Between a robot's frame rail and the steel bridge of its wheel suspension lies a plate that passes on the clamping force of two M8 bolts. The datum is the point midway between the bolts on the bridge's top face, x along the rail and y outboard. The bolts are at x = ±20 mm and thread into the bridge. Above, the rail's seat pad is 56 × 20 mm, centred on the bolts and 4 mm thick; the bolts end 19.4 mm below it. Three M5 screws enter the bridge at y = 25.5 mm, x = -20, 0 and 20 mm. They are tightened last, so the plate must be able to shift in y until then. Nuts at x = ±35, y = 17.5 mm reach 7.5 mm from their centres at any angle. The bolts clamp 37.5 kN, and the wheel adds up to 100 N m about x. Yearly need: 400.

The plate works in compression and must stay flat. On its 54 × 20 mm seat, less the bolt holes, 37.5 kN gives 39 MPa. The wheel's 100 N m adds 28 MPa at one long edge and takes as much off the other, so the pressure runs from 11 to 67 MPa: the seat stays closed, and C45 carries it easily. Milling gives flat, parallel faces, and zinc plating protects them.

The length is set by the nuts. Their corners leave 55 mm between them, and 54 mm clears each by 0.5 mm. Under the pad the plate is 10 mm thick, which leaves 9.4 mm of bolt in the bridge's thread.

Outboard of the pad it is 12 mm thick. The 2 mm step lies along the pad's edge and squares the plate to the rail. For that the plate has to float, so the M5 screws pass through slots that run in y, 4 mm between centres for the outer two and 7 mm for the middle one. The M8 holes are 9 mm. The float is much shorter than the slots: inboard their ends meet the M5 screws after 0.25 mm, and outboard the M8 holes meet the bolts after 0.5 mm. At 42 mm wide, the plate reaches from the pad's inner edge past the screws.

The model, in CadQuery:

```python
"""Mount plate. The origin lies on the underside, midway between the rail bolts."""

import cadquery as cq

CLEAR = {2: 2.2, 3: 3.4, 4: 4.5, 5: 5.5, 6: 6.6, 8: 9}
TUBE = 20
RAIL_Y = 177.5
BOLT_PITCH = 40
MOUNT_L, MOUNT_W, MOUNT_T, MOUNT_R = 54, 42, 10, 3  # it drops in between the rod nuts, however their corners stand
MOUNT_STEP = 2  # lies against the seat pad's edge and sets the wheel's toe
BRIDGE_SCREW_Y = 203
MOUNT_SLOTS = [(-20, 4, CLEAR[5]), (0, 7, CLEAR[6]), (20, 4, CLEAR[5])]  # x, length between centres, width
UP = (True, True, False)

part = (
    cq.Workplane("XY", origin=(0, (MOUNT_W - TUBE) / 2, 0))
    .box(MOUNT_L, MOUNT_W, MOUNT_T + MOUNT_STEP, centered=UP)
    .edges("|Z")
    .fillet(MOUNT_R)
)
for x, length, width in MOUNT_SLOTS:
    part = part.cut(
        cq.Workplane("XY")
        .center(x, BRIDGE_SCREW_Y - RAIL_Y - length / 2)
        .slot2D(length + width, width, 90)
        .extrude(MOUNT_T + MOUNT_STEP)
    )
part = part.cut(cq.Workplane("XY", origin=(0, 0, MOUNT_T)).box(MOUNT_L, TUBE, MOUNT_STEP, centered=UP))
part = (
    part.faces("<Z")
    .workplane(origin=(0, 0, 0))
    .rarray(BOLT_PITCH, 1, 2, 1)
    .hole(CLEAR[8])
)

result = part
```
